Four copper bars in a cable compartment stay live when the main breaker is open, and a removable screen must keep hands off them while letting electricians see the joints; 40 are needed a year. From the compartment's left edge, the door's face and the base's top, the bars stand at 200, 300, 400 and 500 mm, 415 mm back, and fuse carriers 27 × 80 mm, centred on them 715 mm up with their faces 321 mm back, must pull out with the screen in place. It is fixed by 4.8 mm screws at 100 and 600 mm, 785 mm up, to a shelf flange whose front is 328.5 mm back and whose lower edge is 770 mm up; an earth bar crosses 406 mm back, and the screen leaves through an opening 640 mm wide, from 55 to 770 mm up.

Seeing the joints calls for a clear sheet, and live copper for one that insulates and resists flame. The screen is 2 mm flame-retardant polycarbonate, cut on a router, because a laser chars its edges, and bent hot to an inside radius of 4 mm.

It is 630 mm wide, which leaves 5 mm at each side of the opening. It stands 790 mm high, more than the opening's 715 mm, so it has to tip. At 35° it needs at most 790 cos 35° + 79 sin 35° = 692 mm and passes. Two screws along the top release it.

The sides run back 79 mm and end 1 mm before the earth bar. If someone leans on the screen, its sides bear on the earth bar. The face stands about 86 mm in front of the live bars, which leaves room for the thin sheet to bend.

Four windows of 33 × 86 mm leave 3 mm round each fuse carrier.

The part in CadQuery (millimetres):

```python
"""Shroud. A clear screen from floor to shelf before the tails, which stay live when the main breaker is open. Two screws free it from the front; if it is pushed, its sides bear on the earth bar"""

import cadquery as cq

THIN = 1.52  # sheet of the shelf and its flange
CABLE_ROOM = 800  # under the main breaker
DEPTH = 825
MIDDLE = DEPTH / 2
WIDTH = dict(enumerate((700, 400, 600, 300, 550, 400, 500, 300, 600, 400, 300, 300, 300, 600, 400, 300), 1))  # by column
FACE = 30  # sealing face beside an opening
CLEAR = 1  # between the sides and the earth bar
PLATE_Y = 330
CUT_CORNER = 10
SHROUD_THICK, SHROUD_WIDE, SHROUD_FOOT, SHROUD_SIDE = 2, 630, 10, 750  # its lower edge, and the top of its sides
SHROUD_SCREWS = [(x, CABLE_ROOM - 15) for x in (100, 600)]
SCREW_HOLE = 5.5
CT_HIGH = 45
FUSE_BASE = (376, 110)
FUSE_CARRIER = (27, 80)
FUSE_WINDOW_PLAY = 6
ACB_POLES = (-150, -50, 50, 150)
EARTH_THICK = 6.35

POLE_X = [WIDTH[1] / 2 + x for x in ACB_POLES]
SHROUD_Y = PLATE_Y - THIN - SHROUD_THICK
TAIL_SUPPORT_Z = CABLE_ROOM + FACE
CT_Z = TAIL_SUPPORT_Z - CT_HIGH
FUSE_Z = CT_Z - FUSE_BASE[1]


def face_on(y):
    """Plane parallel to the doors; it takes (x, z)."""
    return cq.Workplane("XZ", origin=(0, y, 0))


def block(wide, y, radius):
    """Block from y backward, as deep as the shroud, its two front corners rounded."""
    return (
        cq.Workplane("XY", origin=(WIDTH[1] / 2, y, SHROUD_FOOT))
        .box(wide, back - SHROUD_Y, SHROUD_SIDE - SHROUD_FOOT, centered=(True, False, False))
        .edges("|Z and <Y")
        .fillet(radius)
    )


back = MIDDLE - EARTH_THICK - CLEAR

# front and sides, folded from one sheet
folded = block(SHROUD_WIDE, SHROUD_Y, 3 * SHROUD_THICK).cut(
    block(SHROUD_WIDE - 2 * SHROUD_THICK, SHROUD_Y + SHROUD_THICK, 2 * SHROUD_THICK)
)

# the front goes on up to the shelf
front = (
    face_on(SHROUD_Y)
    .center(WIDTH[1] / 2, (SHROUD_FOOT + CABLE_ROOM) / 2)
    .rect(SHROUD_WIDE - 2 * CUT_CORNER, CABLE_ROOM - SHROUD_FOOT)
    .extrude(-SHROUD_THICK)
    .edges("|Y")
    .fillet(CUT_CORNER)
)

screws = face_on(SHROUD_Y).pushPoints(SHROUD_SCREWS).circle(SCREW_HOLE / 2).extrude(-SHROUD_THICK)

carriers = [(x, FUSE_Z + FUSE_CARRIER[1] / 2) for x in POLE_X]
windows = (
    face_on(SHROUD_Y)
    .pushPoints(carriers)
    .rect(*[size + FUSE_WINDOW_PLAY for size in FUSE_CARRIER])
    .extrude(-SHROUD_THICK)
    .edges("|Y")
    .fillet(FUSE_WINDOW_PLAY / 2)
)

result = folded.union(front).cut(screws).cut(windows)
```
